- Central tub of a tracked pool robot; 20,000 a year.
- Datum, mm: x rearward from mid-wheelbase, y across, z above the pool floor.
- Two baskets, 82 x 266, stand at x -104 and 84, z 25; each has a central 31 x 185 opening in its floor for the inlet.
- A motor unit is lowered in between them: 9 mm feet at x -32 and 12, y ±90, z 24.5; 27 mm noses pass both sides at x -10, z 66.
- Side frames seat at y ±164.5. 4.2 screws at (x, z) -42, 146; 128, 122; 40, 50; ±100, 28.5. 5 mm pegs at -80, 52 and 105, 95.
- Lid pins, 4 mm: x 173, z 213, y ±106. Latch pins, 3 mm: x -162.5, z 146, y ±34.
- Lid joint rises from z 172 at the nose to 229 at x 86.
- An 11 mm cable leaves on the left (-y) at x 166, z 204. Its clamp lies inside at x 78, z 191; two 4.2 screws, 26 apart, go out through the wall into the left frame.
- Lifted by the frames with 260 N; hangs nose down and must drain.
- Sun, chlorinated water. Panel, flaps and strips follow the body.

The tub has to take parts from above and from both sides, in sun and chlorine. I mould it in ASA with 3.5 mm walls and 0.6° of draft; slides form the holes in the sides.

The motor unit's noses stick out past the walls, so each side has a slot, 29 mm wide at its foot and open to the rim. The unit drops straight in. Ribs 45 mm high on both sides of it stiffen the floor.

Bosses of 9 mm, each with a gusset, reach out to the frames and pass the lifting load into the walls. The front peg gets a round 5.2 mm hole and the rear one a slot 6.8 mm long that points to it, so different shrinkage of body and frame can't jam them.

Collars round the inlets rise 9 mm above the baskets' seats, and each basket closes on the shoulder. Drain slots lie under the tail and low in the nose, because the nose is the lowest point when the robot hangs.

The part in CadQuery (millimetres):

```python
"""Body."""

import math
import cadquery as cq

DRAFT = 0.7
SHUT_OFF = 3.5  # lean of the edges along which the halves of a mould close on each other
ROOT_R = 1
WALL = 3.5  # body and side frames
PILOT, CLEAR, HEAD, BOSS = 3.4, 4.6, 9, 9  # holes and boss for a 4.2 screw
SMALL_PILOT = 2.3
SMALL_BOSS = 6.6
UNIT_X, MOTOR_Z = -10, 66  # the pump's axis; the gear motors lie under it
RAIL_SCREWS = [(x, 28.5) for x in (-100, 100)]
TUB_FRONT, TUB_REAR, TUB_HALF, TUB_BOTTOM, TUB_TOP, NOSE_R, TAIL_R, TUB_DRAFT = -158, 164, 152, 17, 230, 52, 15, 0.6
RIM = [(-200, 172), (-158, 172), (-135, 175), (-103, 184), (-69, 197), (-37, 209), (-4, 219), (40, 226), (86, 229), (131, 228), (157, 225), (179, 221), (215, 213)]
LIP = 3
FLOOR = TUB_BOTTOM + WALL
BASKET_XS, BASKET_Z = (-104, 84), 25
INTAKE = (26, 180)
STRIP_XS, STRIP_SIZE, STRIP_TOP = (-78, 58), (270, 18, 3), 22.5
BULKHEAD, BULKHEAD_X = (2.2, 260, 45), 45  # stiffen the floor under the motor unit
DRAIN_YS, DRAIN_SLOT, DRAIN_PITCH, DRAIN_REACH, DRAIN_SCREW_Y = (-60, 60), (12, 20), 24, 14, 28  # three slots under each flap, that far from its screws
TAIL_DRAIN_X, NOSE_DRAIN_Z, DRAIN_PAD = 151, 43.5, 5  # the flaps' screws; on its handle the robot hangs nose down, and empties there
FOOT_BOSS = 15
FRAME_SCREWS, FRAME_PEGS = [(-42, 146), (128, 122), (40, 50)], [(-80, 52), (105, 95)]  # under the side cover
PEG_HOLE = 5.2
PEG_SLOT = 6.8
PANEL_SCREWS = [(180, -105), (180, 105), (154, -105), (154, 105)]  # height, across
FLANK_Y = 168
CABLE_EXIT = (166, 204)
CABLE_NOTCH, CABLE_SILL = (136, 166, -143), CABLE_EXIT[1] - 6.5  # from x, to x, and how far in, at its sill
CLAMP = (78, 191)
CLAMP_SLOPE = 15
CLAMP_SPAN = 26
LID_NOSE = -168
LID_HALF = 157
LID_NOSE_R = 60
HINGE = (173, 213)
HINGE_Y = 106
KNUCKLE = 4
LATCH = (-162.5, 146)
LATCH_HALF = 38
TAB_WIDTH = 24
SPRING_Z = 135
BOX_FEET, FOOT_Z = [(x, y) for x in (-22, 22) for y in (-90, 90)], 24.5


def lean(height, angle=DRAFT):
    return abs(height) * math.tan(math.radians(angle))


def polar(r, angle, about=(0, 0)):
    return about[0] + r * math.cos(math.radians(angle)), about[1] + r * math.sin(math.radians(angle))


def pin(d, z0, z1):
    """A plain cylinder along Z."""
    return cq.Solid.makeCylinder(d / 2, abs(z1 - z0), cq.Vector(0, 0, min(z0, z1)))


def post(d, root, tip, angle=DRAFT):
    """A drafted boss or cored hole along Z, d across at its tip."""
    return cq.Solid.makeCone(d / 2 + lean(tip - root, angle), d / 2, abs(tip - root), cq.Vector(0, 0, root), cq.Vector(0, 0, tip - root))


def pilot(mouth, end, d=PILOT):
    """A deep cored hole for a tapping screw, drafted from its mouth."""
    return post(d + 0.15 - 2 * lean(end - mouth, 0.6), mouth, end, 0.6)


def oblong(size, r, z, grow=0.0):
    x, y = size[0] / 2 + grow, size[1] / 2 + grow
    wire = cq.Wire.makePolygon([cq.Vector(*p, z) for p in ((-x, -y), (x, -y), (x, y), (-x, y))], close=True)
    return wire.fillet2D(r + grow, wire.Vertices()) if r else wire


def slab(size, r, root, tip, angle=DRAFT, grow=0.0):
    """A drafted rib, block or pocket along Z, of that size and corner radius at its tip."""
    return cq.Solid.makeLoft([oblong(size, r, root, grow + lean(tip - root, angle)), oblong(size, r, tip, grow)], True)


def feet(faces):
    """The edges round all that stands free on these faces."""
    return [edge for face in faces for wire in face.innerWires() for edge in wire.Edges()]


def roots(part, z):
    return feet(part.faces("|Z").filter(lambda f: abs(f.Center().z - z) < 0.01).vals())


def across(points, y0, y1):
    """A side profile (x, z) drawn out across the robot."""
    return cq.Workplane("XZ", origin=(0, y0, 0)).polyline(points).close().extrude(y0 - y1).val()


def pos(x, y=0, z=0):
    return cq.Location(cq.Vector(x, y, z))


def beside(side, at=(0, 0), out=0.0, angle=0.0):
    """A place on the left (-1) or right (1) side: Z points outward, and X lies at that angle above the rearward direction."""
    dx, dz = polar(1, angle)
    return cq.Location(cq.Plane(origin=(at[0], side * out, at[1]), xDir=(dx, 0, dz), normal=(0, side, 0)))


def facing(origin, way):
    """A place whose Z points that way; its X is up."""
    z = cq.Vector(*way).normalized()
    return cq.Location(cq.Plane(origin=origin, xDir=cq.Vector(0, 0, 1) - z * z.z, normal=z))


def spread(places, *shapes):
    """These shapes, at each of the places."""
    return cq.Workplane().newObject([shape.moved(place) for place in places for shape in shapes])


def tub_lean(z):
    return lean(TUB_TOP - z, TUB_DRAFT)


def tub_side(z):
    return TUB_HALF - tub_lean(z)


def under_rim(drop=0.0):
    """All that lies under the curved joint of body and lid."""
    line = [(x, z - drop) for x, z in RIM]
    return (
        cq.Workplane("XZ", origin=(0, -300, 0))
        .spline(line)
        .lineTo(300, line[-1][1])
        .lineTo(300, -100)
        .lineTo(-300, -100)
        .lineTo(-300, line[0][1])
        .close()
        .extrude(-600)
    )


def plan(front, rear, half, nose_r, tail_r, z):
    wire = cq.Wire.makePolygon([cq.Vector(*p, z) for p in ((front, -half), (rear, -half), (rear, half), (front, half))], close=True)
    wire = wire.fillet2D(nose_r, [v for v in wire.Vertices() if abs(v.X - front) < 1e-4])
    return wire.fillet2D(tail_r, [v for v in wire.Vertices() if abs(v.X - rear) < 1e-4])


def tub(wall=0.0):
    bottom = TUB_BOTTOM + wall
    levels = [(bottom, wall + tub_lean(bottom)), (TUB_TOP + 5, wall - lean(5, TUB_DRAFT))]
    solid = cq.Solid.makeLoft([plan(TUB_FRONT + d, TUB_REAR - d, TUB_HALF - d, NOSE_R - d, TAIL_R - d, z) for z, d in levels], True)
    return cq.Workplane(obj=solid).edges("<Z").fillet(5 - wall)


def tub_notches():
    """Open to the top: for the motor unit's noses, the cable and the lid's tab."""
    slot = across([(UNIT_X - 14.5, MOTOR_Z - 15), (UNIT_X + 14.5, MOTOR_Z - 15), (UNIT_X + 17, TUB_TOP + 10), (UNIT_X - 17, TUB_TOP + 10)], -TUB_HALF - 15, TUB_HALF + 15)
    front, rear, inner = CABLE_NOTCH
    cable = slab((rear - front, 24), 2, TUB_TOP + 10, CABLE_SILL, SHUT_OFF).moved(pos((front + rear) / 2, inner - 12))
    tab = slab((20, TAB_WIDTH + 2), 1, TUB_TOP, RIM[0][1] - 6, 0).moved(pos(TUB_FRONT - 9.2))
    return [slot, cable, tab]


CLAMP_SCREWS = [polar(way * CLAMP_SPAN / 2, CLAMP_SLOPE + 90, CLAMP) for way in (-1, 1)]
FRAME_BACK = FLANK_Y - WALL
NOSE_DRAINS = [facing((TUB_FRONT + tub_lean(NOSE_DRAIN_Z), y, NOSE_DRAIN_Z), (-1, 0, -lean(1, TUB_DRAFT))) for y in DRAIN_YS]
DRAINS = [cq.Location(cq.Plane(origin=(TAIL_DRAIN_X, y, TUB_BOTTOM), xDir=(1, 0, 0), normal=(0, 0, -1))) for y in DRAIN_YS] + NOSE_DRAINS  # each lies between its flap's screws, and Z points outward
DRAIN_SCREWS = [(0, way * DRAIN_SCREW_Y) for way in (-1, 1)]


def drain_holes(reach=1):
    slots = [slab(DRAIN_SLOT, 2, reach, -WALL - 0.5).moved(pos(-DRAIN_REACH, k * DRAIN_PITCH)) for k in (-1, 0, 1)]
    return slots + [pin(SMALL_PILOT, -WALL - DRAIN_PAD - 0.5, reach).moved(pos(*at)) for at in DRAIN_SCREWS]


def body_holes(reach=5):
    """The holes across the draw of the mould, by the way they open."""
    holes, toward = {}, math.degrees(math.atan2(FRAME_PEGS[1][1] - FRAME_PEGS[0][1], FRAME_PEGS[1][0] - FRAME_PEGS[0][0]))
    slot = cq.Workplane().slot2D(PEG_SLOT, PEG_HOLE).extrude(7 + reach).val()
    for side, way in ((-1, "-Y"), (1, "+Y")):
        holes[way] = [pilot(FRAME_BACK, tub_side(at[1]) - 0.5).moved(beside(side, at)) for at in FRAME_SCREWS + RAIL_SCREWS]
        holes[way] += [pin(PEG_HOLE, TUB_HALF - 7, TUB_HALF + reach).moved(beside(side, FRAME_PEGS[0])), slot.moved(beside(side, FRAME_PEGS[1], TUB_HALF - 7, toward))]
        holes[way] += [pin(3.92, HINGE_Y - 8, TUB_HALF + reach).moved(beside(side, HINGE)), pin(2.92, LATCH_HALF - 9, TUB_HALF + reach).moved(beside(side, LATCH))]
    holes["-Y"] += [pin(CLEAR, TUB_HALF - 7, TUB_HALF + reach).moved(beside(-1, at)) for at in CLAMP_SCREWS]
    holes["+X"] = [pin(CLEAR, TUB_REAR - 6, TUB_REAR + reach).moved(facing((0, y, z), (1, 0, 0))) for z, y in PANEL_SCREWS]
    return holes


# the lip that the lid lies on
lip = cq.Workplane(obj=cq.Solid.extrudeLinear(plan(LID_NOSE + 0.5, TUB_REAR, LID_HALF - 0.5, LID_NOSE_R, 3, 160), [], cq.Vector(0, 0, 80)))
lip = lip.cut(under_rim(LIP))
slot, *notches = tub_notches()
body = tub().union(lip).intersect(under_rim()).cut(slot)
nose = RIM[1][1] - LIP
body = body.edges(cq.selectors.NearestToPointSelector((TUB_FRONT, 0, nose))).fillet(ROOT_R)  # under the lip, from slot to slot
body = body.union(across([(TUB_FRONT + 2, nose - 1.5), (LID_NOSE + 0.6, nose - 1), (LID_NOSE + 0.6, nose + 1), (TUB_FRONT + 2, nose + 1)], -LATCH_HALF - 8, LATCH_HALF + 8))  # over the latch the lip's underside is drafted for a slide
body = body.edges(cq.selectors.NearestToPointSelector((TUB_FRONT, 0, nose - 1.5))).fillet(ROOT_R)

# hinge forks
profile = [(TUB_REAR - 2, HINGE[1] - 13), (HINGE[0] + 1.5, HINGE[1] - 5), (HINGE[0] + 4.3, HINGE[1] - 2), (HINGE[0] + 4.3, HINGE[1] + 2), (HINGE[0] + 1.5, HINGE[1] + 5), (TUB_REAR - 2, HINGE[1] + 5.3)]
fork = across(profile, -KNUCKLE, KNUCKLE).intersect(slab((60, KNUCKLE - 0.2), 0, TUB_REAR - 3, HINGE[0] + 11, 0.55).moved(facing((0, 0, HINGE[1]), (1, 0, 0))))
body = body.union(spread([pos(0, side * (HINGE_Y + way * (KNUCKLE + 0.7))) for side in (-1, 1) for way in (-1, 1)], fork))

# lugs for the latch
lugs = [facing((0, side * (LATCH_HALF - 5.5), LATCH[1]), (-1, 0, 0)) for side in (-1, 1)]
body = body.union(spread(lugs, slab((10, 4), 1, -TUB_FRONT - 2, -LATCH[0] + 4.5)))

# bosses with a gusset, which the side frames are screwed to from outside
bosses = [beside(side, at, angle=90) for side in (-1, 1) for at in FRAME_SCREWS + RAIL_SCREWS]
gusset = cq.Solid.makeLoft([oblong((size, thick), 0, z).moved(pos(size / 2)) for thick, size, z in ((2.2, 14, TUB_HALF - 3), (1.8, 4, FRAME_BACK - 1))], True)
body = body.union(spread(bosses, post(BOSS, TUB_HALF - 3, FRAME_BACK))).union(spread(bosses, gusset))
body = body.newObject(feet(body.faces("%PLANE").vals())).fillet(ROOT_R)

# spigot for the latch's spring
spring = facing((0, 0, SPRING_Z), (-1, 0, 0))
body = body.union(post(7, -TUB_FRONT - 2, -TUB_FRONT + 5).moved(spring))
body = body.cut(post(3, -TUB_FRONT + 5, -TUB_FRONT - 1).moved(spring))

# the room, less all that stands on the floor
baskets, strips = [pos(x) for x in BASKET_XS], [pos(x) for x in STRIP_XS]
box_feet = [pos(UNIT_X + x, y) for x, y in BOX_FEET]
drain_screw_ys = [y + aside for y in DRAIN_YS for _, aside in DRAIN_SCREWS]
room = (
    tub(WALL)
    .cut(spread(baskets, slab(INTAKE, 4, FLOOR - 1, BASKET_Z + 9, grow=2), slab(INTAKE, 4, FLOOR - 1, BASKET_Z, grow=4.5)))  # intake collars; each basket closes on the shoulder
    .cut(spread(strips, slab((8, STRIP_SIZE[0] + 6), 2, FLOOR - 1, BASKET_Z)))  # channels for the suction strips
    .cut(spread([pos(2 * x - strip) for x, strip in zip(BASKET_XS, STRIP_XS)], slab((2, 230), 0, FLOOR - 1, BASKET_Z)))  # the baskets stand on these ribs and on the channels
    .cut(spread([pos(UNIT_X + way * BULKHEAD_X) for way in (-1, 1)], slab(BULKHEAD[:2], 0, FLOOR - 1, FLOOR + BULKHEAD[2], 0.55)))
    .cut(spread(box_feet, post(FOOT_BOSS, FLOOR - 1, FOOT_Z + 1.5)))
    # for the drain flaps' screws
    .cut(spread([pos(TAIL_DRAIN_X, y) for y in drain_screw_ys], post(SMALL_BOSS, FLOOR - 1, FLOOR + 8)))
    .cut(spread([pos(TUB_FRONT + tub_lean(NOSE_DRAIN_Z) + WALL, y) for y in drain_screw_ys], slab((2 * DRAIN_PAD, SMALL_BOSS - 0.6), 0, FLOOR - 1, NOSE_DRAIN_Z + SMALL_BOSS / 2)))
)
room = room.newObject(roots(room, FLOOR)).fillet(ROOT_R)
room = room.newObject(roots(room, BASKET_Z)).fillet(0.7)
body = body.cut(room)

body = body.cut(spread(baskets, slab(INTAKE, 4, TUB_BOTTOM - 1, BASKET_Z + 10)))
groove = cq.Workplane(obj=slab((STRIP_SIZE[2] - 0.6, STRIP_SIZE[0] - 0.4), 0, TUB_BOTTOM - 1, STRIP_TOP)).faces(">Z").edges().fillet(0.7)
body = body.cut(spread(strips, groove.val()))

# sunk screws and sockets for the motor unit's feet
body = body.cut(spread(box_feet, post(HEAD, TUB_BOTTOM - 1, FOOT_Z - WALL), pin(CLEAR, TUB_BOTTOM, FOOT_Z + 1), post(BOSS + 0.3, FOOT_Z + 2, FOOT_Z, 8)))
body = body.cut(spread(DRAINS, *drain_holes()))
body = body.cut(cq.Workplane().newObject([*notches, *(hole for holes in body_holes().values() for hole in holes)]))

result = body
```
